- Connects a push-pull wire to the steel leaf that moves a finger, in a hand orthosis.
- Wire: 1.5 mm stainless strand, 1.5 mm above the middle of the leaf's slot. It pushes and pulls with up to 75 N.
- Leaf: 0.1 mm thick, its top face 0.2 mm below the slot's middle, with a 3.1 mm hole.
- Slot: 6.5 mm wide and 1 mm high. Above it is a mouth 4.2 mm wide, below it a groove 3.8 mm wide and 1.2 mm deep from the slot's middle.
- Over the mouth the wire runs in a round groove of 3 mm, centred on the wire.
- It slides into the slot from behind together with the leaf, follows a curve of 25 to 28 mm radius, and must not tip or come off the leaf.
- Sweat reaches it. 400 a year.

The wire runs 1.75 mm above the leaf, so 75 N tries to tip the piece with 130 N mm. A 6 mm flange, 0.45 mm thick, lies on the leaf inside the slot and stops that. Flange and leaf leave 0.45 mm of the slot's height free, so the piece leans by up to about 6° before the flange bears. Below it a 3 mm stem stands in the leaf's hole and goes on into the groove, so the leaf can't slip off.

Above the flange the neck is only 2.5 mm across, because it travels in the 3 mm groove over the mouth. Its top is chamfered by 0.6 mm to follow the groove's round roof. A 1.6 mm cross hole takes the wire, which is silver-soldered in. As the neck is round, the hole is 2.2 mm long on average, and the solder sees 75 / (π × 1.5 × 2.2) = 7.2 MPa. At its root the neck bends with about 61 MPa.

All but the hole is round, so it is turned from bar, and the hole is drilled in a jig. The bar is stainless 316L. 303 cuts faster and takes the solder too, but its sulphides let salt sweat pit it. 316L cuts more slowly, takes the same solder and stands sweat.

CAD program (CadQuery, mm):

```python
"""Nipple. Silver-soldered on a finger's wire beforehand. Its stem stands in the leaf's hole, and the two slide into the track from behind. Of stainless 316L, as sweat pits 303."""

import cadquery as cq

EDGE = 0.15  # chamfer of the small turned pieces
LEAF = 0.1
COVERS = 5
DRIVE_LEAF = -LEAF * COVERS / 2
STUD_FLANGE = 6
STUD_STEM = 3
NIPPLE_NECK, NIPPLE_TOP, NIPPLE_TIP, NIPPLE_RIM, NIPPLE_CHAMFER, NIPPLE_LIFT = 2.5, 2.7, -1, 0.25, 0.6, 1.5  # its stem and flange are STUD_STEM and STUD_FLANGE across
WIRE_HOLE = 1.6


def turned(points):
    """A round piece about z from its (radius, z) outline."""
    return cq.Workplane("XZ").polyline(points).close().revolve(360, (0, 0, 0), (0, 1, 0))


over, neck = DRIVE_LEAF + LEAF / 2, NIPPLE_NECK / 2
part = turned([(0, NIPPLE_TIP), (STUD_STEM / 2 - EDGE, NIPPLE_TIP), (STUD_STEM / 2, NIPPLE_TIP + EDGE), (STUD_STEM / 2, over), (STUD_FLANGE / 2, over), (STUD_FLANGE / 2, NIPPLE_RIM),
               (neck, NIPPLE_RIM), (neck, NIPPLE_TOP - NIPPLE_CHAMFER), (neck - NIPPLE_CHAMFER, NIPPLE_TOP), (0, NIPPLE_TOP)])
wire_hole = cq.Workplane("YZ", origin=(0, 0, NIPPLE_LIFT)).circle(WIRE_HOLE / 2).extrude(NIPPLE_NECK, both=True)

result = part.cut(wire_hole)
```
